- Covers the position indicator on top of a valve's switch box. The indicator must be readable from across the room.
- Datum: indicator axis at the lid's flat top, z up.
- Inside stands a fixed shroud of 24.8 mm radius about a centre at z 3. It rests loose on the lid, and the dome must keep it down. A moulding mark on its foot, up to z 1, needs about 0.8 mm of extra room.
- The lid has a seal groove of 58.5 mm mean diameter, 2.1 mm wide and 1.15 mm deep, with a 1.5 mm O-ring.
- Four M5 threads lie on a 72 mm circle, at 45 degrees to the pipe.
- Industrial plant: dust, hosing to IP65, knocks from tools, 0 to 60 °C.
- 3,000 are needed a year.

Clear, tough and sealed at its rim: that points to polycarbonate, injection moulded in one piece with its flange.

- **Shell:** a half ball with a 2 mm wall gives a view from every side and leaves a plain core. The inside radius of 25 mm stands 0.2 mm off the shroud, which keeps it down. The short skirt below has 3 degrees of draft.
- **Mouth:** rounded 3 mm, which opens the dome by about 0.8 mm at z 1 for the mark on the shroud's foot. The rounding ends at 28.0 mm radius, just inside the seal groove, which starts at 28.2, so the O-ring meets a flat face all round.
- **Flange:** 2.5 mm thick and 33 mm in radius, enough to cover the groove. Four lobes, 11 mm wide, reach out to the bolts, which pass through 5.5 mm holes outside the seal.
- **Root:** the outer corner between wall and flange has a 1 mm radius, because polycarbonate cracks from sharp corners when knocked.

CAD program (OpenSCAD, mm):

```openscad
// Dome.

$fn = 96;

function corners(x, y) = [[x, y], [-x, y], [-x, -y], [x, -y]];
function polar(r, a) = r * [cos(a), sin(a)];

DOME_R = 27;
DOME_WALL = 2;
DOME_SKIRT = 3;
DOME_FLANGE = [33, 2.5];  // radius, thickness
DOME_SCREWS = corners(36 * cos(45), 36 * sin(45));
// radii where the wall turns into the flange; the mouth's leaves room for the shroud's gate
DOME_ROOT = DOME_WALL / 2;
DOME_MOUTH = 1.5 * DOME_WALL;

DRAFT = 3;
LAP = [29, 30];  // the plate's opening and the shell's foot overlap between these radii

// Radius of the drafted skirt at height z, below a ball of radius r
function skirt_r(r, z) = r * cos(DRAFT) + (DOME_SKIRT + r * sin(DRAFT) - z) * tan(DRAFT);

// Half a section's outline: a fillet up from the level z, the drafted skirt, then the ball to its top
function shell(r, z, fillet) =
    let (centre = [skirt_r(r, z) + fillet / tan((90 + DRAFT) / 2), z + fillet])
    concat(
        [for (i = [0:12]) centre + polar(fillet, 270 - (90 - DRAFT) * i / 12)],
        [for (i = [0:29]) [0, DOME_SKIRT] + polar(r, DRAFT + (90 - DRAFT) * i / 29)]
    );

function reversed(points) = [for (i = [len(points) - 1:-1:0]) points[i]];

// A half ball on a short drafted skirt, with the inner part of the flange
module dome() {
    rotate_extrude()
        polygon(concat(
            [[LAP[1], 0], [LAP[1], DOME_FLANGE[1]]],
            shell(DOME_R, DOME_FLANGE[1], DOME_ROOT),
            reversed(shell(DOME_R - DOME_WALL, 0, DOME_MOUTH))
        ));
}

module flange() {
    linear_extrude(DOME_FLANGE[1])
        difference() {
            // fillets where the screw lugs meet the disc
            offset(r = -4) offset(delta = 4)
                union() {
                    circle(DOME_FLANGE[0]);
                    for (i = [0:1])
                        hull() {
                            translate(DOME_SCREWS[i]) circle(d = 11);
                            translate(DOME_SCREWS[i + 2]) circle(d = 11);
                        }
                }
            circle(LAP[0]);
            for (p = DOME_SCREWS)
                translate(p) circle(2.75);
        }
}

union() {
    flange();
    dome();
}
```
